A pupil's finger works this lever to release a unit from a robot's deck. Zero is the pivot at the deck's top face; shut, the lever points along +x, and it opens 50° toward +y.

- Recess: floor at z = -3.4, round end of 5.1 mm radius. From it one wall slants at 35° to x = 9.6, then runs straight at y = 0.5; another leaves at 51°, just past the open lever. Between them the recess is open toward +y. The pivot hole is 5.2 mm and ends at z = -4.9.
- Unit above: underside at z = 0.3, reaching x = 49.2.
- Deck edge: runs at 45° through x = 53.2, y = 4.8.
- Friction: an O-ring, 5 × 1.5 mm, squeezed to 1.2 mm on the recess floor.
- Detent: a ridge on the floor at x = 38, y = 2.7, 3 mm long and 0.7 mm high.
- Cam below the hole: two 102° sockets round the axis, 1.3 mm deep, with a 2.2 mm thread-forming screw from below. It points at 208°.

Allow 10 N at the tip. Yearly need: 4,000.

The lever has 3.4 mm of depth and a long, narrow arm, so I want metal. Die-cast zinc gives the post, the dogs and the ring's groove in one shot.

The arm is 4 mm wide and 3.2 mm thick. With 10 N at the tip, the section where it leaves the head sees about 440 N mm, roughly 55 MPa, which zinc bears easily.

It is 53.2 mm long, so its tip shows 4 mm beyond the unit and ends at the deck's edge. The inner side is cut back over the last 9 mm for a fingernail, and the top falls about 0.5 mm toward the tip.

Under the head, a groove of 8.3 mm holds the O-ring at its 1.2 mm height. A pocket under the arm drops over the ridge, so the lever must rise about 0.5 mm to leave it.

The 5 mm post ends in two dogs, 1.2 mm long, which turn the cam. A cored hole takes the screw, which then carries no torque.

CAD program (FreeCAD, mm):

```python
"""Left deck lever."""

import math
import FreeCAD as App
import Part
from FreeCAD import Vector

DRAFT = 1
SMALL_PILOT = 1.8
SEAT_DEEP = 3.4
SEAT_FLOOR = 1.5
LEVER_R = 4.8
LEVER_W = 4
LEVER_T = 3.2
LEVER_SLOPE = 35
MODULE_LEVER_L = 49.2
DECK_LEVER_L = 53.2
LEVER_TAPER = 0.5
PIP_AT, PIP_L, PIP_H, PIP_TOP, PIP_FLANKS = (38, 2.7), 3, 0.7, 0.2, (50, 35)  # from the pivot; flanks for opening and shutting
CAST_DRAFT = 1.5
POST_D, DOG_ARC, DOG_H = 5, 100, 1.2  # two dogs on the post's end drive the cam
RING_GROOVE = 8.3
RING_ROOM = 1.2
CAM_Z = -SEAT_DEEP - SEAT_FLOOR
CAM_ANGLE = 208


def lean(height, angle=DRAFT):
    """How far a drafted wall moves over a height."""
    return abs(height) * math.tan(math.radians(angle))


def polar(r, angle):
    return r * math.cos(math.radians(angle)), r * math.sin(math.radians(angle))


def sector(radii, arc, z):
    """Part of a ring about the origin, at height z."""
    (r0, r1), (a0, a1) = radii, arc

    def at(r, angle):
        return Vector(*polar(r, angle), z)

    middle = (a0 + a1) / 2
    return Part.Face(Part.Wire([
        Part.LineSegment(at(r0, a0), at(r1, a0)).toShape(),
        Part.Arc(at(r1, a0), at(r1, middle), at(r1, a1)).toShape(),
        Part.LineSegment(at(r1, a1), at(r0, a1)).toShape(),
        Part.Arc(at(r0, a1), at(r0, middle), at(r0, a0)).toShape(),
    ]))


def lever_head(length, z, inset=0.0):
    """Outline of a left lever about the pivot, drawn in by inset: a round head that blends into an arm."""
    inner = LEVER_R - LEVER_W
    x, y = polar(LEVER_R, LEVER_SLOPE - 90)
    knee = x + (inner - y) / lean(1, LEVER_SLOPE)
    blend = 8 - LEVER_R
    centre = Vector(knee + lean(blend, LEVER_SLOPE / 2), inner - blend, z)

    def on_head(angle):
        return Vector(*polar(LEVER_R - inset, angle), z)

    def on_knee(angle):
        return centre + Vector(*polar(blend + inset, angle), 0)

    # room for a fingernail
    nail = math.atan2(2, 9)
    nail_start = Vector(length - 9 - inset * math.tan(nail / 2), inner + inset, z)
    nail_end = Vector(length - inset, inner + 2 + inset * (1 / math.cos(nail) - math.tan(nail)), z)
    corner = Vector(length - inset, LEVER_R - inset, z)

    return Part.Wire([
        Part.LineSegment(on_head(LEVER_SLOPE - 90), on_knee(90 + LEVER_SLOPE)).toShape(),
        Part.Arc(on_knee(90 + LEVER_SLOPE), on_knee(90 + LEVER_SLOPE / 2), on_knee(90)).toShape(),
        Part.LineSegment(on_knee(90), nail_start).toShape(),
        Part.LineSegment(nail_start, nail_end).toShape(),
        Part.LineSegment(nail_end, corner).toShape(),
        Part.LineSegment(corner, on_head(90)).toShape(),
        Part.Arc(on_head(90), on_head(225), on_head(LEVER_SLOPE - 90)).toShape(),
    ])


def pip(longer=0.0, room=(0.0, 0.0), higher=0.0):
    """The detent's pip on a left ledge, about the pivot; grown by room on its two flanks, it is the pocket under the lever."""
    (x, y), (steep, gentle), root = PIP_AT, PIP_FLANKS, 0.1
    height = PIP_H + higher
    inner = y - room[0] + lean(higher, 90 - steep)
    outer = y + PIP_TOP + room[1] - lean(higher, 90 - gentle)
    start = x - (PIP_L + longer) / 2
    points = [
        Vector(start, inner - lean(height + root, 90 - steep), -SEAT_DEEP - root),
        Vector(start, outer + lean(height + root, 90 - gentle), -SEAT_DEEP - root),
        Vector(start, outer, -SEAT_DEEP + height),
        Vector(start, inner, -SEAT_DEEP + height),
    ]
    return Part.Face(Part.makePolygon(points + points[:1])).extrude(Vector(PIP_L + longer, 0, 0))


def dogs():
    """The two dogs of a post, to each side of the cam."""
    half = DOG_ARC / 2
    pair = []
    for middle in (CAM_ANGLE + 90, CAM_ANGLE + 270):
        face = sector((SMALL_PILOT / 4, POST_D / 2), (middle - half, middle + half), CAM_Z - DOG_H)
        pair.append(face.extrude(Vector(0, 0, DOG_H)))
    return pair


length = DECK_LEVER_L

pocket = pip(2, (0.05, 0.4), 0.1)
part = Part.makeLoft([
    lever_head(length, -LEVER_T),
    lever_head(length, 0, lean(LEVER_T, CAST_DRAFT)),
], True, True)

# The top slopes down towards the arm's end
above = Part.makeBox(80, 40, 10, Vector(-10, -20, 0))
above.Placement = App.Placement(
    Vector(-LEVER_R, 0, -0.01),
    App.Rotation(Vector(0, 0, 1), Vector(LEVER_TAPER, 0, MODULE_LEVER_L + LEVER_R)),
)
part = part.cut(above).Solids[0]
top_face = max(part.Faces, key=lambda f: f.CenterOfMass.z)
part = part.makeFillet(0.6, top_face.Edges)

part = part.cut(pocket)
groove = RING_ROOM - SEAT_DEEP
part = part.cut(Part.makeCylinder(RING_GROOVE / 2, groove + LEVER_T, Vector(0, 0, -LEVER_T)))
post = Part.makeCylinder(POST_D / 2, groove - CAM_Z, Vector(0, 0, CAM_Z))
part = part.fuse([post] + dogs()).removeSplitter()

# Drafted pilot hole up through the post
root, tip = CAM_Z - DOG_H, -0.8
pilot_r = (SMALL_PILOT - 0.1) / 2
part = part.cut(Part.makeCone(pilot_r + lean(tip - root, CAST_DRAFT), pilot_r, tip - root, Vector(0, 0, root)))

result = part.removeSplitter()
Part.show(result)
```
